We need a lid for a hoist housing that hangs from a boom. The difficulty is that the hoist's two main plates come up through it. Measure from the middle of the housing, x to the rear, in mm.

The housing is 500 long and 394 wide over its end panels. Their M5 nuts are at x −236, y ±103, and at x 236, y −103, 0 and 103. The main plates fill the space from y −67 to 67 and reach back from the front to x −118. One of them also offers M8 threads at x −68 and −38, y 57. Their tops stand 2 above the end panels and are bolted up to the boom's hanger plate, which lies on them: 11 thick, from y −72 to 72, and back to x −118 as well.

A mains cable comes down through an M16 gland at (−56, 0). Optional units of up to 2 kg hang under six M5 points: x −205, 0 and 205, at y −167 and −95. The lid must lift off without taking the hoist down. Dusty factory air; 60 a year.

The lid carries little, so it is a flat 2 mm sheet of 5052 aluminium, 500 x 394 mm, laser cut and left bright.

A notch in the front edge passes the main plates and the hanger plate on top of them. It is 133 mm deep and 146 mm wide, which leaves the hanger plate 1 mm on each side and 1 mm behind: enough to drop the lid on before the hoist is hung, and little for dust. Being open to the front, it also lets the lid be lifted at the rear and drawn out backward, once the supply is off, the side covers and the screws are off and the mains cable is drawn from its gland; a closed window would trap it under the boom.

The hanger plate sets the width. A notch of 136 mm would clear the main plates by 1 mm on each side, but the lid would not come off with the hoist hung. The hanger plate is 8 mm wider than that and would lie over 4 mm of each arm with no gap, so the rear could not be lifted, and drawn back flat the lid would catch the rear panel with its clinch nuts. At 146 mm the hanger plate still covers all but that 1 mm against dust.

The notch leaves two arms, 124 mm wide, each held at its tip by a screw into the front panel. Two M8 screws into the main plate tie the sheet down behind the notch.

Clinch nuts in six 6.4 mm holes take the optional units, since 2 mm of aluminium is too thin for an M5 thread. The gland gets a 16.2 mm hole and a nut.

CAD program (FreeCAD, mm):

```python
"""Top cover. It passes the hoist's two main plates, and the hanger plate on them, by a notch."""

import FreeCAD as App
import Part
from FreeCAD import Vector

X_BOOM_END = 244
Y_HANGER_BOLT = 57
X_FRONT, X_REAR, HOIST_HALF = 116, 616, 197
X_HOIST = (X_FRONT + X_REAR) / 2
PANEL = 2
PORT_HOLE = 16.2
X_FLANGE_SCREW = (X_REAR - X_FRONT) / 2 - 14
FRONT_SCREWS, REAR_SCREWS = (-103, 103), (-103, 0, 103)
ROOF_SCREWS, ROOF_GLAND = (298, 328), (310, 0)
OPTION_SCREWS = [(x, y) for y in (-167, -95) for x in (-205, 0, 205)]  # in the top; what is ordered with the hoist hangs under them
CLINCH_HOLE = 6.4
HANGER_HALF = 72  # the hanger plate is wider than the main plates, and the cover must lift past it


def rounded_plate(x_middle, length, width, radius):
    plate = Part.makeBox(length, width, PANEL, Vector(x_middle - length / 2, -width / 2, 0))
    corners = [e for e in plate.Edges if e.BoundBox.ZLength > PANEL / 2]
    return plate.makeFillet(radius, corners)


def cut_round(plate, points, diameter):
    return plate.cut([Part.makeCylinder(diameter / 2, PANEL, Vector(x, y, 0)) for x, y in points])


FLOOR_SCREWS = [(end * X_FLANGE_SCREW, y) for end, row in ((-1, FRONT_SCREWS), (1, REAR_SCREWS)) for y in row]


def from_middle(points):
    return [(x - X_HOIST, y) for x, y in points]


notch = X_BOOM_END + 5 - X_FRONT
cover = rounded_plate(0, X_REAR - X_FRONT, 2 * HOIST_HALF, 2)
cover = cover.cut(rounded_plate(X_FRONT - X_HOIST, 2 * notch, 2 * HANGER_HALF + 2, 1))
cover = cut_round(cover, FLOOR_SCREWS, 5.5)
cover = cut_round(cover, from_middle([(x, Y_HANGER_BOLT) for x in ROOF_SCREWS]), 9)
cover = cut_round(cover, from_middle([ROOF_GLAND]), PORT_HOLE)
cover = cut_round(cover, OPTION_SCREWS, CLINCH_HOLE)

result = cover
Part.show(result)
```
